We need the piece that joins an air cylinder to a clamp's head. All sizes are from the rod's axis, depth first, then width. The head's end face is 52 × 34 mm, centred on the axis, with M4 threads at ±19, ±12. The tube is 30 × 32 mm, with M4 threads at ±10.5, ±12.5, and gets screwed on before the head is there. The head must then seat flat.

A gland is pressed in from the tube's side, with a 20.04 mm neck 2.6 mm long and 19.96 mm beyond it. On the rear side a sensor carrier 11.8 mm wide slides past lengthwise, reaching in to 15.2 mm from the axis. The sensor's case rests on the rear edge, level with the head. Air pulls the tube off the head with up to 295 N. Indoor fixtures with weld spatter, 1,500 pieces a year.

The two screw patterns have to go in from opposite sides. Tube screws enter from the head's side, so their heads must disappear; the head's screws enter beside the tube, where their 7 mm heads clear it by 0.5 mm.

At 8 mm thick, I can sink the tube screws 5 mm. Their 4 mm heads end 1 mm below the face, with 3 mm of metal under them. At 12.5 mm from the axis a 7.6 mm counterbore breaks through the 16 mm edge anyway, so I mill it as a notch open to the side. The load is only 74 N a screw.

The outline is 52 × 32 mm: level with the head front and rear, and as wide as the tube. A rear notch 14 mm wide, down to 15 mm from the axis, lets the carrier pass. The 20 mm bore grips the gland's neck. Flat 6061 bar, milled and anodised, is enough.

The part in CadQuery (millimetres):

```python
"""Flange. z runs from the tube to the head, x toward the front face."""

import cadquery as cq

M4_CLEAR = 4.5
EDGE = 0.4  # radius of the outline's four outer corners
LEAD_IN = 0.3  # chamfer on seats and on what enters them
ROD_Y = -19
CHANNEL_Y = (-39.85, -34)
PILOT_D = 20
TUBE_W = 32
FLANGE_T, FLANGE_DEPTH = 8, 52
NOTCH_HALF = 7
TIE_Y, TIE_Z, TIE_NOTCH, TIE_SINK = 10.5, 12.5, 7.6, 5  # screws from the flange into the tube
FOOT_Y, FOOT_Z = 19, 12  # screws from the flange into the head


def carrier_notch():
    """The notch for the sensor's carrier."""
    back, notch = -FLANGE_DEPTH / 2, CHANNEL_Y[1] - ROD_Y
    return (
        cq.Workplane("XY")
        .box(notch - back, 2 * NOTCH_HALF, FLANGE_T, centered=(False, True, False))
        .edges("|Z and >X")
        .fillet(1.6)
        .translate((back, 0, 0))
    )


flange = (
    cq.Workplane("XY")
    .box(FLANGE_DEPTH, TUBE_W, FLANGE_T, centered=(True, True, False))
    .edges("|Z")
    .fillet(EDGE)
    .faces(">Z")
    .workplane(origin=(0, 0, FLANGE_T))
    .hole(PILOT_D)
    .edges(cq.selectors.RadiusNthSelector(-1))
    .chamfer(LEAD_IN)
    .cut(carrier_notch())
)

flange = (
    flange.faces(">Z")
    .workplane(origin=(0, 0, FLANGE_T))
    .rarray(2 * TIE_Y, 2 * TIE_Z, 2, 2)
    .hole(M4_CLEAR)
    .faces(">Z")
    .workplane(origin=(0, 0, FLANGE_T))
    .rarray(2 * FOOT_Y, 2 * FOOT_Z, 2, 2)
    .hole(M4_CLEAR)
    .faces(">Z")
    .workplane(origin=(0, 0, FLANGE_T))
    .rarray(2 * TIE_Y, 2 * (TIE_Z + 4), 2, 2)
    .slot2D(8 + TIE_NOTCH, TIE_NOTCH, 90)
    .cutBlind(-TIE_SINK)
)

result = flange
```
